We need the table of a rebar bender. It joins the gearbox below to two socket bars above, and closes 5,100 N m of bending torque between them. From the spindle axis, x right, y back, in mm:

- Frame, 780×660: M10 at (±285, ±307).
- Gearbox: spigot 149.6; M12 at ±(13.4, 191.5), (159.2, −107.4), (−180.4, 65.7), (−75, 262) and, for lifting eyes, ±(144, 136); 20 mm dowels, chamfered 2 mm, at ±(8, 114.7), 25 kN each; oil neck 32 at (−58, 190); grease stem 12 at (−153.2, 128.6).
- Socket bars: M12 at x = ±217 and ±257, y = 0 and ±209.
- Roller brackets, 88×25, at (±368, ±252.5): M8, 35 either side in x.

A door below reaches x = 411. Stay within 1,000×800 mm and 50 kg. Outdoors, rain and scale; 600 a year.

Gearbox and socket bars pull against each other through this part, so it is one flat plate of S235, 10 mm thick and laser cut. Before cutting it weighs 0.86 × 0.69 × 10 × 7.85 = 47 kg; 12 mm would make 56 kg.

Each dowel bears on 8 mm of the thickness: 25,000 / (20 × 8) = 156 MPa, below the 235 MPa at which the plate yields. The dowel holes are drilled and reamed through the plate into the gearbox in one go, because separately drilled holes would not share the load. The 150 mm bore only centres the spigot, with 0.4 mm of play.

The roller brackets reach x = 412, and the 860 mm length carries them. It also covers the door by 19 mm. The 690 mm width overhangs the frame by 15 mm at front and back, so rain drips clear of it.

M8 threads in the plate hold the brackets without nuts. The holes for oil neck and grease stem clear them by 1 mm all round. The corners have a 40 mm radius.

The model, in OpenSCAD:

```openscad
// Table.

$fn = 96;

CLEAR_10 = 11;  // ISO 273
CLEAR_12 = 13.5;
TABLE_L = 860;
TABLE_W = 690;
TABLE_T = 10;
TABLE_CORNER = 40;
TABLE_SCREW_X = 285;
TABLE_SCREW_Y = 307;
GEARBOX_SCREWS = [for (a = [86, 266, 326, 160]) polar(192, a), [-75, 262]];
TABLE_DOWELS = [for (i = [0, 1]) polar(115, heading([0, 0], GEARBOX_SCREWS[i]))];  // they take the bending torque, 25 kN each
TABLE_DOWEL_D = 20;
EYES = [[-144, -136], [144, 136]];
BAR_X = 237;
BAR_SCREWS = [for (x = [-20, 20], y = [-209, 0, 209]) [x, y]];
ROLLER_X = 368;
BRACKET_Y = 252.5;
BRACKET_SCREW = 35;
BRACKET_HOLE_D = 8;
SLOW_MODULE = 5;
SLOW_PINION = 14;
SLOW_WHEEL = 66;
SLOW_WAY = 140;
SLOW_AT = polar(centres(SLOW_MODULE, SLOW_PINION, SLOW_WHEEL), SLOW_WAY);
SPIGOT_D = 150;
FILLER_AT = [-58, 190];
NECK_D = 32;
NIPPLE_D = 12;
SIDES = [-1, 1];

// The point at a radius and angle from another.
function polar(radius, angle, about = [0, 0]) =
    about + radius * [cos(angle), sin(angle)];

// The angle at which one point lies from another.
function heading(start, end) = atan2(end[1] - start[1], end[0] - start[0]);

function centres(module_size, pinion, wheel) = module_size * (pinion + wheel) / 2;

module holes(points, d) {
    for (p = points)
        translate(p)
            circle(d = d);
}

module table() {
    linear_extrude(TABLE_T)
        difference() {
            offset(r = TABLE_CORNER)
                square([TABLE_L - 2 * TABLE_CORNER, TABLE_W - 2 * TABLE_CORNER], center = true);
            circle(d = SPIGOT_D);
            holes([for (sx = SIDES, sy = SIDES) [sx * TABLE_SCREW_X, sy * TABLE_SCREW_Y]], CLEAR_10);
            holes(GEARBOX_SCREWS, CLEAR_12);
            holes(EYES, CLEAR_12);
            holes([for (s = SIDES, p = BAR_SCREWS) [s * BAR_X + p[0], p[1]]], CLEAR_12);
            holes([for (sx = SIDES, sy = SIDES, s = SIDES)
                      [sx * ROLLER_X + s * BRACKET_SCREW, sy * BRACKET_Y]], BRACKET_HOLE_D);
            holes(TABLE_DOWELS, TABLE_DOWEL_D);
            holes([FILLER_AT], NECK_D + 2);
            holes([SLOW_AT], NIPPLE_D + 2);
        }
}

table();
```
